- Closes the gear end of a small gripper's body to IP40. It carries no load.
- Datum: middle of the ledge under the cover, seen from outside.
- The body's end is 46 mm wide up to height 19 and 29 mm wide from there to a flange at height 39. Ledge and flange stand out 1.9 mm; the cover mustn't stand out further.
- M2 threads at (±19, 9.5) and (±11.5, 33.5).
- A slotted 3 mm shaft at (1.6, 24.5) ends 1.5 mm outside the body's end face. A screwdriver must reach and turn it.
- A 7.2 mm lead leaves above, its axis at (0, 41).
- Gears turn 0.4 mm inside the end face.
- Quantity: 600 a year.

A flat plate does this job, so it is laser-cut from 5052 sheet, then countersunk and anodised. At 1.9 mm it would lie flush with ledge and flange, but that isn't a stock thickness, and 2 mm sheet would stand out 0.1 mm. So the sheet is 1.6 mm, which is stock (0.063 in). The cover lies 0.3 mm inside ledge and flange, and 0.5 mm of metal is left under the countersinks.

The outline follows the body's step from 46 to 29 mm but stops 0.2 mm short of ledge and flange, which takes up the scatter of the cut edge. The four M2 heads sink into 4.4 mm countersinks, 1.1 mm deep, so nothing stands proud.

A 3.6 mm hole leaves 0.3 mm round the shaft: enough to turn it, and well under the 1 mm wire that IP40 keeps out. The shaft's end stays 0.1 mm below the outer face. A round notch of 4 mm radius in the top edge clears the lead by 0.4 mm.

The part in FreeCAD (millimetres):

```python
"""Rear cover, seen from outside. y is the height, counted from 13 mm below the brief's datum; z = 0 is the inner face."""

import FreeCAD as App
import Part
from FreeCAD import Vector

WIDTH = 46
LEDGE_Z = 13
FLANGE_Z = 52
WAIST = 29
POCKET_Z = 32
COVER_T = 1.6  # stock sheet; ledge and flange stand out 1.9
COVER_GAP = 0.2  # to ledge and flange, for the cut edge's scatter
COVER_SCREWS = [(-11.5, 46.5), (11.5, 46.5), (-19, 22.5), (19, 22.5)]
CLEAR = {1.6: 1.8, 2: 2.2, 3: 3.4}
SINK_D = {1.6: 3.5, 2: 4.4}  # countersinks for ISO 14581
SLOT_W = 8
CABLE_Z = 54
MOTOR_Y = 1.6
MOTOR_Z = 37.5
MANUAL_D = 3.6


def bore(shape, top, d, depth, lead=0):
    """A flat-bottomed hole down from the point top, with a lead-in."""
    shape = shape.cut(Part.makeCylinder(d / 2, depth, top - Vector(0, 0, depth)))
    if lead:
        shape = shape.cut(Part.makeCone(d / 2, d / 2 + lead, lead, top - Vector(0, 0, lead)))
    return shape


def countersunk(shape, top, d, depth):
    return bore(shape, top, CLEAR[d], depth, (SINK_D[d] - CLEAR[d]) / 2)


def cover_outline():
    side = [(WIDTH / 2, LEDGE_Z + COVER_GAP), (WIDTH / 2, POCKET_Z), (WAIST / 2, POCKET_Z), (WAIST / 2, FLANGE_Z - COVER_GAP)]
    return side + [(-y, z) for y, z in reversed(side)]


def make_front_cover():
    points = [Vector(y, z, 0) for y, z in cover_outline()]
    outline = Part.makePolygon(points + points[:1])
    cover = Part.Face(outline).extrude(Vector(0, 0, COVER_T))
    for y, z in COVER_SCREWS:
        cover = countersunk(cover, Vector(y, z, COVER_T), 2, COVER_T)
    return cover


cover = make_front_cover()
cover = bore(cover, Vector(0, CABLE_Z, COVER_T), SLOT_W, COVER_T)
cover = bore(cover, Vector(MOTOR_Y, MOTOR_Z, COVER_T), MANUAL_D, COVER_T)  # manual drive

result = cover
Part.show(result)
```
